Design the moving part of a normally closed solenoid valve for high-purity nitrogen. It carries a rubber tip, 3.5 across and 1.5 thick, that shuts the seat. Sizes are in mm above the seat, valve closed.

- Seat: 1.8 across, in a dish 14.4 wide and 1.5 deep. The tip beds 0.03 into it.
- Springs: two discs 0.25 thick carry the part. The lower has a 4.84 bore and lies at 0.5 to 0.75; the upper has a 5.64 bore and lies at 3.75 to 4.
- Sleeve: 14.4 bore up to a shoulder at 5.1, then 8.5 bore.
- Core: 8 across, its face at 18.8. Flux enters the part from a ring round the sleeve at 7.9 to 12.9.

Lift must end at 0.3, at least 0.5 short of the core, and nothing may rub. The springs press with 1.4 N, and gas at 34.5 bar adds up to 9 N. Line pressure can drop to vacuum. Adhesive, plating and lubricant are banned. Build rate: 3,000 a year.

It must carry the coil's flux and lie bare in the gas, so it is turned from 430, a magnetic stainless.

The body is 8 across, 0.25 clear of the sleeve all round. It runs up through the flux ring and ends 0.8 below the core. A collar 9.6 across and 0.8 thick meets the sleeve's shoulder after 0.3 of lift, with 0.5 of gap left. If the body ran right up to the core, the pull would outgrow the springs and the valve would snap open.

Below the collar the diameter steps down from 5.6 to 4.8 to 4.2. Both springs therefore slide on from the tip's end, each against its own shoulder, and are laser welded there.

The tip sits in a pocket under a rolled lip with a 2.7 opening, so it needs no adhesive. The lip clears the 1.8 seat by 0.45. A 0.8 hole behind the tip meets a 1 cross hole. Without them, trapped gas could push the tip out when pressure falls.

CAD program (CadQuery, mm):

```python
"""Plunger, tip down. z = 0 is the collar's underside, 4 above the seat with the valve closed.
SEAT_Z, SPRING_Z and PLUNGER_Z are heights from a level 7.14 below the seat."""

from math import radians, tan
import cadquery as cq

CHAMFER = 0.3
SEAL_GAP = 0.64
JET_H = 6.5
SPRING_T = 0.25
SPRING_GAP = 3
PRELOAD = 0.2  # the springs are drawn flat; the sleeve pushes their rims down this far: 1.4 N on the seat
SHIM_T = 0.3  # one under and one over the rims; a pair of this mean, picked from 0.15 to 0.45, sets the preload within 0.025
INDENT = 0.03  # of the seat in the closing tip
PLUNGER_D, PLUNGER_L, COLLAR_D, COLLAR_H, SPIGOT_D, SNOUT_D = 8, 14, 9.6, 0.8, 5.6, 4.8
TIP_D, TIP_T, CRIMP_T, CRIMP_BORE = 3.5, 1.5, 0.35, 2.7  # a rolled lip holds the tip in its pocket
VENT_D, CROSS_VENT_D, VENT_Z = 0.8, 1, -1.2  # let the gas out from behind the tip
SEAT_Z = SEAL_GAP + JET_H
SPRING_Z, SPIGOT_L = SEAT_Z + SHIM_T + PRELOAD, SPRING_T + SPRING_GAP
PLUNGER_Z = SPRING_Z + SPRING_T + SPIGOT_L
TIP_DROP = PLUNGER_Z - SEAT_Z + INDENT


def spin(*profile):
    """Revolves (radius, z) points about z."""
    return cq.Workplane("XZ").polyline(profile).close().revolve(360, (0, 0, 0), (0, 1, 0))


def drilled(d, depth):
    """A blind hole up from z = 0, with the drill's point."""
    return spin((0, 0), (d / 2, 0), (d / 2, depth), (0, depth + d / 2 * tan(radians(20))))


def pocket(d, depth):
    return cq.Workplane("XY").circle(d / 2).extrude(depth)


lip_bore = CRIMP_BORE
lip_length = CRIMP_T

r, collar, lip, snout, end = PLUNGER_D / 2, COLLAR_D / 2, TIP_D / 2 + CRIMP_T, -SPIGOT_L - SPRING_T, -TIP_DROP - lip_length
cross_vent = cq.Workplane("YZ", origin=(0, 0, VENT_Z)).circle(CROSS_VENT_D / 2).extrude(SPIGOT_D, both=True)

result = (
    spin((0, end), (lip, end), (lip, snout), (SNOUT_D / 2, snout), (SNOUT_D / 2, -SPIGOT_L), (SPIGOT_D / 2, -SPIGOT_L),
         (SPIGOT_D / 2, 0), (collar, 0), (collar, COLLAR_H), (r, COLLAR_H), (r, PLUNGER_L), (0, PLUNGER_L))
    .faces(">Z").edges().chamfer(CHAMFER)
    .cut(pocket(lip_bore, lip_length).translate((0, 0, end)))
    .cut(pocket(TIP_D, TIP_T).translate((0, 0, -TIP_DROP)))
    .cut(drilled(VENT_D, TIP_DROP + VENT_Z + VENT_D).translate((0, 0, -TIP_DROP)))
    .cut(cross_vent)
)
```
